Inside a welding robot's rolling forearm and the elbow behind it, this part keeps the torch cable (up to 35 mm thick, under 10 N of weight here) apart from an 8 mm wiring loom that lies outside it and wraps round it. Measured backward from the front shoulder in the forearm, the front seat is a 44.2 mm bore from 0 to 8 mm, where an M4 set screw in the forearm presses from the side at 3 mm; the rear seat is a 44.4 mm acetal bore from 278 to 285.5 mm, ending at a second shoulder, and both shoulders have 40 mm openings for the cable. The part turns with the forearm, ±170° at up to 425°/s, while the rear seat and a 63 mm liner round the loom, from 120 to 224 mm, stand still; with the set screw eased and the rear seat taken off, it must slide out backward past the loom, in a dry but dusty place, and 400 are needed a year.

The part has to slide out past the loom, where a flange or step could catch: a plain tube does the whole job.

An outside diameter of 44 mm leaves 0.1 mm a side in the front seat and 0.2 mm in the acetal one, where it turns. Within the 63 mm liner it leaves (63 − 44) / 2 = 9.5 mm for the 8 mm loom.

A 2 mm wall brings the bore to 40 mm, flush with both openings, so the cable meets no step. Strength doesn't set the wall: 10 N spread over 285 mm bends it with 356 N mm, and 356 / 2,650 mm³ is 0.13 MPa.

The length is 285 mm, 0.5 mm less than the distance between the shoulders, so the turning tube doesn't rub on the rear one.

Drawn 6063-T6 tube needs only sawing and deburring, so that no edge cuts the cable or the loom. It weighs about 0.2 kg, a third of the same tube in steel, and the arm has to carry it.

The model, in CadQuery:

```python
"""Torch tube. Its rear end is z = 0 and z points forward, so the front shoulder is at z = 285.
TORCH_TUBE_X gives its two ends as distances forward of the elbow joint's axis."""

import cadquery as cq

TORCH_TUBE_D, TORCH_TUBE_WALL, TORCH_TUBE_X = 44, 2, (71, 356)
TORCH_BORE = TORCH_TUBE_D - 2 * TORCH_TUBE_WALL

result = (
    cq.Workplane("XY")
    .circle(TORCH_TUBE_D / 2)
    .circle(TORCH_BORE / 2)
    .extrude(TORCH_TUBE_X[1] - TORCH_TUBE_X[0])
)
```
